Design the metal foot of an 83 kg walking robot that carries 8 kg; 400 are needed a year. Measure from the ankle centre, X sideways, Y back, Z up. A cross 36 mm long in Y rolls on pins along Y, in collar bushes of 12 mm outside diameter with 1 mm collars. Behind it a shaft along X, at Y 58.7 and Z 12.5, has seats of 14 mm (X −21 to −14) and 15 mm (X 14 to 21). Rods at X ±54 load that shaft with 1.6 kN each together, or 1.1 kN opposed. The robot's 883 N may stand 125 mm ahead of the ankle. A toe cap rests at Z −27, held by M3 screws at X ±16, Y −52; a rubber sole, 258 by 96 mm, is bonded below and needs everything under Z −35.

Two pairs of lugs must stay true to each other under load, so plate and lugs are one piece, milled from 60 mm 7075-T6 plate and anodised. Bolted lugs would put joints in the load path.

The plate is 8 mm thick, from Z −35 to −27, and 250 by 88 mm, so that the sole can wrap its edge. It bends most at the front roll lug: 883 N × 98 mm = 87 N m on a section 74 mm wide gives about 110 MPa. Further forward the moment falls, and a pocket 5 mm deep saves weight there, leaving a 3 mm floor and a full-height rim.

The roll lugs are 8 mm thick and stand 38.2 mm apart, for the cross, two collars and a little float. The heel lugs fill the shaft's 7 mm seats. Opposed rods load them with 1.1 kN × 108 / 35 = 3.4 kN, about 69 MPa beside the larger bore. Their unequal bores let the shaft's small end pass the first lug freely.

The model, in CadQuery:

```python
"""Foot."""

import math
import cadquery as cq


def polar(d, angle):
    return d / 2 * math.cos(math.radians(angle)), d / 2 * math.sin(math.radians(angle))


ANKLE_CRANK, ANKLE_PHASE = 60, 12  # from the ankle centre to the heel shaft, and degrees above level
HEEL = polar(2 * ANKLE_CRANK, ANKLE_PHASE)
CROSS = (12, 18, 12)  # half sizes
ROLL_PIN = 10
COLLAR = 1.1  # room for the collar of a bush, with its end float
HEEL_SEATS, HEEL_LUGS = (14, 15), (14, 21)  # diameters of the heel shaft in its two lugs, and their faces from the middle
FOOT_TOP, FOOT_PLATE = -27, 8
LUG, LUG_ROUND = 11, 10  # from the centre of a lug's bore to its sides and top, and the radius of its corners
SOLE_OUTLINE = ((0, 48, 40), (0, -100, 48), (0, -132, 38))  # circles at heel, ball and toe
TOE_CAP_SCREW = 3
TOE_CAP_SEATS = ((-16, -52), (16, -52))


def belt(z, *wheels):
    """The outline of a belt that runs anticlockwise round circles (u, v, r); a negative radius presses it in."""
    spans = []
    for (u0, v0, r0), (u1, v1, r1) in zip(wheels, wheels[1:] + wheels[:1]):
        angle = math.atan2(v1 - v0, u1 - u0) - math.asin((r1 - r0) / math.hypot(u1 - u0, v1 - v0))
        u, v = math.sin(angle), -math.cos(angle)
        spans.append(((u0 + u * r0, v0 + v * r0), (u1 + u * r1, v1 + v * r1)))
    sketch = cq.Workplane("XY", origin=(0, 0, z)).moveTo(*spans[0][0])
    for (_, b), (c, _) in zip(spans, spans[1:] + spans[:1]):
        sketch = sketch.lineTo(*b).tangentArcPoint(c, relative=False)
    return sketch.close()


def sole_outline(inset):
    heel, ball, toe = ((x, y, r - inset) for x, y, r in SOLE_OUTLINE)
    return belt(
        FOOT_TOP - FOOT_PLATE,
        heel, (-340, -5, -300 - inset), ball, toe, ball, (340, -5, -300 - inset),
    )


def lug(workplane, u, z, bore):
    return (
        workplane.moveTo(u - LUG, FOOT_TOP)
        .lineTo(u + LUG, FOOT_TOP)
        .lineTo(u + LUG, z + LUG - LUG_ROUND)
        .tangentArcPoint((-LUG_ROUND, LUG_ROUND))
        .lineTo(u - LUG + LUG_ROUND, z + LUG)
        .tangentArcPoint((-LUG_ROUND, -LUG_ROUND))
        .close()
        .moveTo(u, z)
        .circle(bore / 2)
    )


part = sole_outline(4).extrude(FOOT_PLATE)
for y in (-CROSS[1] - COLLAR - 8, CROSS[1] + COLLAR):
    part = part.union(lug(cq.Workplane("XZ", origin=(0, y, 0)), 0, 0, ROLL_PIN + 2).extrude(-8))
for k, seat in zip((-1, 1), HEEL_SEATS):
    start, end = sorted(k * x for x in HEEL_LUGS)
    part = part.union(lug(cq.Workplane("YZ", origin=(start, 0, 0)), *HEEL, seat).extrude(end - start))
part = part.cut(belt(FOOT_TOP - 5, (0, -95, 32), (0, -132, 24)).extrude(5))
part = part.cut(
    cq.Workplane("XY", origin=(0, 0, FOOT_TOP - FOOT_PLATE))
    .pushPoints(TOE_CAP_SEATS)
    .circle(TOE_CAP_SCREW / 2)
    .extrude(FOOT_PLATE + 0.3)
)

result = part
```
